- End wall of an outer-rotor motor: it joins the shaft, the magnet ring and the link that the motor turns.
- Datum: motor axis and the face that the link bears on; z into the motor.
- Shaft: 6.03 mm seat, with a collar that stops at z 3.0.
- Steel ring: bore 25.0 mm, outside 27 mm, z 2.2 to 9.0.
- Magnets: 14 arcs of 21°, 0.8 mm thick, inside the ring from z 4.0, evenly spaced.
- Stationary coils begin at z 3.35, radii 7.6 to 10.3 mm. Their core, 23 mm across, begins at z 4.4.
- Link: recess of 8 mm, 0.9 mm deep, with a flat 3.64 mm from the axis facing 270°, whose two corners are rounded to 1.6 mm; three M2 screws on a 6.2 mm radius at 30°, 150° and 270°, entering 2.2 to 2.4 mm. It must fit one way only.
- Load: 1 N·m between link and shaft. Mass counts, as the motor is carried in flight.
- 15,000 a year.

Shaft bore, ring seat and link pilot must run true together, which makes this a turned part. Steel isn't needed here, because the ring carries the flux, so 6061-T6 saves weight.

The 6.00 mm bore gives 0.03 mm of press on the shaft, and the 25.07 mm spigot gives 0.07 mm on the ring. A pilot of 7.96 mm, 0.8 mm high, centres the link, and one flat lets it fit one way only. Sharp corners on this flat would stand 0.02 mm into the rounded corners of the link's recess. They are rounded to 2.1 mm, and so clear it by 0.02 mm, like the rest of the pilot.

A comb on the rim spaces the magnets: fourteen notches of 21.5° leave narrow teeth between them, 0.8 mm high.

The inside is pocketed to a 0.8 mm skin. A hub and three 4 mm ribs stay at z 3.0, still 0.35 mm below the coils. The ribs hold the M2 threads, which take about 54 N each at 1 N·m (1000 / 6.2 / 3).

The model, in CadQuery:

```python
"""Bell cap."""

import math
import cadquery as cq

M2 = 2
TRIAD = (30, 150, 270)  # screws to the link
MOTOR_D = 27
MOTOR_R = MOTOR_D / 2
CAP_T = 2.2
CAP_EDGE = 0.4
BREAK = 0.15
BELL_PCR = 6.2
PILOT_D, PILOT_H, PILOT_FLAT = 8, 0.8, 3.6  # spigot on the bell; its flat lets a link go on one way only
PLAY, LEAD_IN = 0.04, 0.3  # play of the spigots, and the chamfer of the seats
RING_BORE = 25
RING_PRESS = 0.07
CAP_RIM_D, CAP_RIM_Z, CAP_HUB_Z, CAP_SKIN = 23.4, 4, 3, 0.8  # inside of the bell cap
CAP_HUB_R, CAP_RIB = 4.7, 4
POLES = 14
MAGNET_ARC = 21
COMB_Z, COMB_ARC = 4.8, MAGNET_ARC + 0.5  # a comb on the cap's rim spaces the magnets
COIL_R = (7.6, 10.3)
BEARING_BORE = 6
CORNER_R = 1.6


def polar(r, angle):
    return r * math.cos(math.radians(angle)), r * math.sin(math.radians(angle))


def circle_of(r, angles):
    return [polar(r, a) for a in angles]


def cap_pocket():
    """The pocket between the first two ribs."""
    start, end = TRIAD[:2]
    middle = (start + end) / 2
    rim_r = CAP_RIM_D / 2
    at_rim = math.degrees(math.asin(CAP_RIB / 2 / rim_r))
    at_hub = math.degrees(math.asin(CAP_RIB / 2 / CAP_HUB_R))
    return (
        cq.Workplane("XY", origin=(0, 0, CAP_SKIN))
        .moveTo(*polar(CAP_HUB_R, start + at_hub))
        .lineTo(*polar(rim_r, start + at_rim))
        .threePointArc(polar(rim_r, middle), polar(rim_r, end - at_rim))
        .lineTo(*polar(CAP_HUB_R, end - at_hub))
        .threePointArc(polar(CAP_HUB_R, middle), polar(CAP_HUB_R, start + at_hub))
        .close()
        .extrude(CAP_HUB_Z - CAP_SKIN)
        .edges("|Z")
        .fillet(CORNER_R + 0.5)
    )


def pilot_flat():
    """What the pilot's flat takes away, with its corners rounded to clear those of the link's recess."""
    beyond = cq.Workplane("XY").box(MOTOR_D, MOTOR_R, 4 * PILOT_H).translate((0, -PILOT_FLAT - MOTOR_R / 2, 0))
    kept = (
        cq.Workplane("XY")
        .circle(PILOT_D / 2)  # just clear of the turned pilot
        .extrude(-PILOT_H)
        .cut(beyond)
        .edges("|Z")
        .edges("<Y")
        .fillet(CORNER_R + 0.5)
    )
    return cq.Workplane("XY").circle(PILOT_D).extrude(-PILOT_H).cut(kept)


pilot, spigot = (PILOT_D - PLAY) / 2, (RING_BORE + RING_PRESS) / 2
cap = (
    cq.Workplane("XZ")
    .polyline([
        (BEARING_BORE / 2, -PILOT_H), (pilot - LEAD_IN, -PILOT_H), (pilot, LEAD_IN - PILOT_H), (pilot, 0),
        (MOTOR_R - CAP_EDGE, 0), (MOTOR_R, CAP_EDGE), (MOTOR_R, CAP_T - BREAK), (MOTOR_R - BREAK, CAP_T), (spigot, CAP_T),
        (spigot, CAP_RIM_Z - LEAD_IN), (spigot - LEAD_IN, CAP_RIM_Z), (spigot - LEAD_IN, COMB_Z), (CAP_RIM_D / 2, COMB_Z), (CAP_RIM_D / 2, CAP_HUB_Z),
        (BEARING_BORE / 2 + LEAD_IN, CAP_HUB_Z), (BEARING_BORE / 2, CAP_HUB_Z - LEAD_IN),
    ])
    .close()
    .revolve(360, (0, 0, 0), (0, 1, 0))
)

magnet_gap = (
    cq.Workplane("XY", origin=(0, 0, CAP_RIM_Z))
    .polyline([
        polar(COIL_R[1], COMB_ARC / 2),
        *circle_of(MOTOR_R, (COMB_ARC / 2, -COMB_ARC / 2)),
        polar(COIL_R[1], -COMB_ARC / 2),
    ])
    .close()
    .extrude(COMB_Z - CAP_RIM_Z)
)
for i in range(POLES):
    cap = cap.cut(magnet_gap.rotate((0, 0, 0), (0, 0, 1), i * 360 / POLES))

pocket = cap_pocket()
for angle in TRIAD:
    cap = cap.cut(pocket.rotate((0, 0, 0), (0, 0, 1), angle - TRIAD[0]))

cap = cap.cut(pilot_flat())

screws = cq.Workplane("XY").pushPoints(circle_of(BELL_PCR, TRIAD)).circle(M2 / 2).extrude(COMB_Z, both=True)
result = cap.cut(screws)
```
